Behind the clear dome of an underwater vehicle, a servo tilts a small camera. One part must hold the servo and a compass, and centre the front of the electronics tray. Datum: dome centre, x to port, y up, z forward.

- Tilt axis: x, through the datum. Up to x = 15 mm the camera's carrier keeps 15.5 mm from it. The carrier is 34 mm high and swings 45° up and down.
- Servo: case 22.8 x 12.2 mm, from z = -16.7 to 6.1. Its ears lie on the plane x = 0, with M2 screws at z = -19.2 and 8.6. Its fixed lead, three 1.2 mm wires side by side, leaves the case's rear end at x = -12.
- Flange: 80 mm bore from z = -40 to -6, with a funnel behind it that opens to 88 mm at z = -48. The tray slides into it blind, from behind.
- Tray: top at y = 0, ending at z = -51. Two 2.9 mm tapping screws come from below at x = ±12, z = -58.
- Compass board: 20 x 18 mm, two 2.2 mm screws 14 mm apart. Keep it 150 mm from the battery terminal at z = -212, just below the axis.
- Dry air. 50 a year.

The loads are small, but the shape joins a ring, an upright plate, a foot and a shelf. Nylon powder printing makes that in one piece without supports or a tool, and nylon takes tapping screws directly.

The ring is 79.2 mm outside, 8 mm long and 4 mm thick. With 0.4 mm of play a side it centres the tray in the flange. Its front edge has a 1 mm bevel, which with the flange's 4 mm funnel finds the bore unseen.

A 3 mm upright plate runs forward from the ring, with a window for the servo and two holes for its ears. It tapers to a nose at z = 12. Its front corners stay within 13 mm of the tilt axis, so the carrier swings past at 15.5 mm.

The servo goes in from port, and its 1.2 mm lead must pass the window beside the case, where a plain window leaves 0.5 mm in all. So the window's rear end has a notch at y = 0, 5 mm wide and 1.5 mm deep. With the case pushed forward, that gives the lead 2 mm. The notch opens the rear screw's hole by 1.9 mm, too close to the screw's 2 mm for printed nylon to keep it in. The servo's ear keeps it in place instead, as the window's front end stops the case after 0.25 mm. Rearward, the window's other end still stops it on both sides of the notch.

The foot, 40 mm wide and 8 mm high, overlaps the tray and takes the two screws from below. The compass shelf is 5 mm thick, at y = 37 behind the ring. That keeps the board almost 170 mm from the terminal.

The model, in CadQuery:

```python
"""Camera bracket. Holds the servo at the dome's centre, the origin, carries the compass, and centres the tray in the dome flange."""

import cadquery as cq

CLEARANCE = {2: 2.4, 3: 3.4, 4: 4.5, 5: 5.5, 6: 6.6}  # ISO 273, medium
PILOT = {2.2: 1.7, 2.9: 2.3}  # thread-forming screws in nylon
FLANGE_BORE = 80
BRACKET_RING_Z, BRACKET_RING_L, BRACKET_WALL, BRACKET_PLAY = -36, 8, 4, 0.4
BRACKET_FOOT, FOOT_SCREW, SPINE_T, SPINE_H, SPINE_NOSE = (40, 8, 28), (12, -58), 3, 19, 12
COMPASS_SIZE = (20, 18)
COMPASS_HOLES = [(-7, 4), (7, 4)]
COMPASS_Y, COMPASS_Z, COMPASS_SHELF_T = 37, -53, 5  # high in the bow, 170 from the battery's terminal, where 60 A add less than 5 microtesla
SERVO_CASE = (22.8, 12.2, 22.7)
SERVO_AXIS = 6.1
SERVO_HOLES = (-19.2, 8.6)
SERVO_NOTCH = (5, 1.5)  # width and depth; lets the servo's lead pass the window beside the case

r, front = FLANGE_BORE / 2 - BRACKET_PLAY, BRACKET_RING_Z + BRACKET_RING_L
rim = r - BRACKET_WALL / 2
spine = [(rim, BRACKET_RING_Z), (rim, front), (SPINE_H / 2, SERVO_HOLES[0] - 2), (SPINE_H / 2, SERVO_AXIS + 1), (SPINE_H / 4, SPINE_NOSE)]

ring = (
    cq.Workplane("XZ")
    .polyline([(r - BRACKET_WALL, BRACKET_RING_Z), (r, BRACKET_RING_Z), (r, front - 2), (r - 1, front), (r - BRACKET_WALL, front)])
    .close()
    .revolve(360, (0, 0, 0), (0, 1, 0))
)
servo_plate = (
    cq.Workplane("YZ")
    .polyline(spine + [(-y, z) for y, z in reversed(spine)])
    .close()
    .extrude(-SPINE_T)
    .pushPoints([(0, SERVO_AXIS - SERVO_CASE[0] / 2)])
    .rect(SERVO_CASE[1] + 0.5, SERVO_CASE[0] + 0.5)
    .cutBlind(-SPINE_T)
    .pushPoints([(0, SERVO_AXIS - SERVO_CASE[0] - 0.25)])  # the window's rear end
    .rect(SERVO_NOTCH[0], 2 * SERVO_NOTCH[1])
    .cutBlind(-SPINE_T)
    .pushPoints([(0, z) for z in SERVO_HOLES])
    .circle(CLEARANCE[2] / 2)
    .cutBlind(-SPINE_T)
)
crossbar = cq.Workplane("XY", origin=(0, 0, BRACKET_RING_Z)).box(
    2 * rim, BRACKET_FOOT[1], BRACKET_RING_L, centered=(True, False, False)
)
foot = (
    cq.Workplane("XY", origin=(0, 0, BRACKET_RING_Z - BRACKET_FOOT[2]))
    .box(*BRACKET_FOOT, centered=(True, False, False))
)
shelf_z = COMPASS_Z - COMPASS_SIZE[1] / 2
shelf = (
    cq.Workplane("XY", origin=(0, COMPASS_Y - COMPASS_SHELF_T, shelf_z))
    .box(COMPASS_SIZE[0], COMPASS_SHELF_T, front - 2 - shelf_z, centered=(True, False, False))
)

bracket = (
    ring.union(servo_plate)
    .union(crossbar)
    .union(foot)
    .union(shelf)
    .copyWorkplane(cq.Workplane("XZ"))
    .pushPoints([(s * FOOT_SCREW[0], FOOT_SCREW[1]) for s in (-1, 1)])
    .hole(PILOT[2.9], BRACKET_FOOT[1] + 1)
    .copyWorkplane(cq.Workplane("ZX", origin=(0, COMPASS_Y, 0)))
    .pushPoints([(COMPASS_Z + z, x) for x, z in COMPASS_HOLES])
    .hole(PILOT[2.2], COMPASS_SHELF_T + 1)
)

result = bracket
```
